In a bicycle rear shock, this piece closes the oil-filled damper body, guides the shaft and works as the piston of the air spring.

Interfaces, X from the end that faces the body:
- Body: M30 x 1 thread, 28 mm end reaching X 11.5, 24 mm bore; O-ring 28 x 1.5.
- Air can: 38 mm bore; a 2.62 mm X-ring between two 1.4 mm back-up rings.
- Shaft: 10 mm; pressed bush 12 x 6 long, seal 10 x 2.
- Extended, a rubber ring (35 mm outside, 28 inside) lies against X 0.
- At the other end a 2 mm rubber ring, 16 mm across, waits on the shaft with its face at X 60. After 35 mm of stroke it should be squeezed by about a third.
- Trapped air must get out of the oil after assembly; a 2 mm ball under an M3 x 3 screw closes that way.
- Pressure: 230 bar of oil, 90 bar of air.
- Quantity: 20,000 a year.

The oil reaches out to the O-ring on 28 mm. At 230 bar it acts on 537 mm² and tries to push this piece off the body with 12.4 kN, so the M30 thread engages at full depth over 4.7 mm. It is round almost everywhere, so I turn it from 6061-T6 bar, then mill two flats 22 mm apart for the spanner.

The piston part is 37.7 mm across, 0.15 mm clear of the can all round. To keep it short, the main seal's groove lies right over the body's O-ring groove. That leaves 1.5 mm of metal between them.

A slim boss, 17 mm across, carries the shaft seal and ends at X 25.7. It meets the waiting ring after 34.3 mm and squeezes it 0.7 mm at full stroke. The bush sits on the oil side of the seal, so it stays wet.

The bleed hole runs beside the boss: 1.2 mm through to the oil, with a drilled cone that leads the ball to the hole's edge. The ball rests on that edge, as it would touch the 118° cone only at 1.03 mm across, and the screw presses its seat into the aluminium there.

The part in OpenSCAD (millimetres):

```openscad
// Seal head.

$fn = 96;
eps = 0.01;

BODY_D = 28;
AIR_BORE = 38;
SHAFT_D = 10;
BODY_THREAD = [30, 1];
M3 = [3, 0.5];
BODY_END = 80;

SEAL_HEAD_X = 68.5;
SEAL_HEAD_L = 25.7;
SEAL_HEAD_STEP = 17.5;
SEAL_HEAD_AF = 22;
SEAL_HEAD_FLATS = 14.5;
SEAL_HEAD_FLOOR = BODY_END - SEAL_HEAD_X;

// Corners are [x, diameter].
SEAL_HEAD_SKIRT = [
    [0, 34], [0.3, 34.6], [3.3, 34.6], [3.3, 37.1],
    [3.6, AIR_BORE - 0.3], [12.1, AIR_BORE - 0.3]
];
SEAL_HEAD_TOP = [
    [12.5, 36.9], [SEAL_HEAD_FLATS, 27], [SEAL_HEAD_STEP, 27],
    [SEAL_HEAD_STEP, 17], [SEAL_HEAD_L - 0.4, 17], [SEAL_HEAD_L, 16.2]
];

BUSH_AT = 13;
BUSH_L = 6;
BUSH_D = 12;
SEAL_HEAD_INSIDE = [
    [0, 30.6], [0.3, BODY_THREAD[0]], [7.5, BODY_THREAD[0]],
    [7.5, BODY_D + 0.1], [SEAL_HEAD_FLOOR, BODY_D + 0.1], [SEAL_HEAD_FLOOR, 15],
    [BUSH_AT, BUSH_D], [BUSH_AT + BUSH_L, BUSH_D],
    [BUSH_AT + BUSH_L, SHAFT_D + 0.1], [SEAL_HEAD_L, SHAFT_D + 0.1]
];

// Grooves are [x, width, floor diameter].
MAIN_GROOVE = [4.8, 6, 33.4];
JOINT_RELIEF = [6, 1.5, 30.2];
JOINT_GROOVE = [8.5, 2.1, 30.4];
SHAFT_GROOVE = [20.4, 2.6, 13.4];

BLEED_R = 10.7;
BLEED_TAP = 4;
BLEED_DEPTH = 4.8;
BLEED_D = 1.2;

function reverse(list) = [for (i = [len(list) - 1 : -1 : 0]) list[i]];

// The tap drill of a thread.
function core(thread) = round(20 * (thread[0] - thread[1])) / 20;

// Half section through corners [x, diameter], with x drawn upwards.
module section(corners) {
    polygon([for (c = corners) [c[1] / 2, c[0]]]);
}

// Revolves a half section about the X axis.
module turn() {
    rotate([0, 90, 0]) rotate_extrude() children();
}

// The section of a groove with its floor at d; to=0 cuts it in a bore.
module groove(gland, to = 60) {
    x = gland[0];
    width = gland[1];
    d = gland[2];
    section([[x, d], [x + width, d], [x + width, to], [x, to]]);
}

// A hole cutter going along -X, with the drill's point under its full depth.
module drill(d, depth, point = 180) {
    tip = depth + d / 2 * tan(90 - point / 2);
    turn() section([[eps, 0], [eps, d], [-depth, d], [-tip, 0]]);
}

// The cutters for two spanner flats, square to Y.
module flats(start, length, across) {
    for (side = [0, 1])
        mirror([0, side, 0])
            translate([start, across / 2, -20])
                cube([length, 10, 40]);
}

module seal_head() {
    difference() {
        turn() difference() {
            section(concat(SEAL_HEAD_SKIRT, SEAL_HEAD_TOP, reverse(SEAL_HEAD_INSIDE)));
            groove(MAIN_GROOVE);
            for (gland = [JOINT_RELIEF, JOINT_GROOVE, SHAFT_GROOVE])
                groove(gland, to = 0);
        }
        flats(SEAL_HEAD_FLATS, SEAL_HEAD_L, SEAL_HEAD_AF);
        translate([SEAL_HEAD_STEP, 0, BLEED_R]) {
            drill(M3[0], BLEED_TAP);
            drill(core(M3), BLEED_DEPTH, 118);
            drill(BLEED_D, SEAL_HEAD_STEP - SEAL_HEAD_FLOOR + 1);
        }
    }
}

seal_head();
```
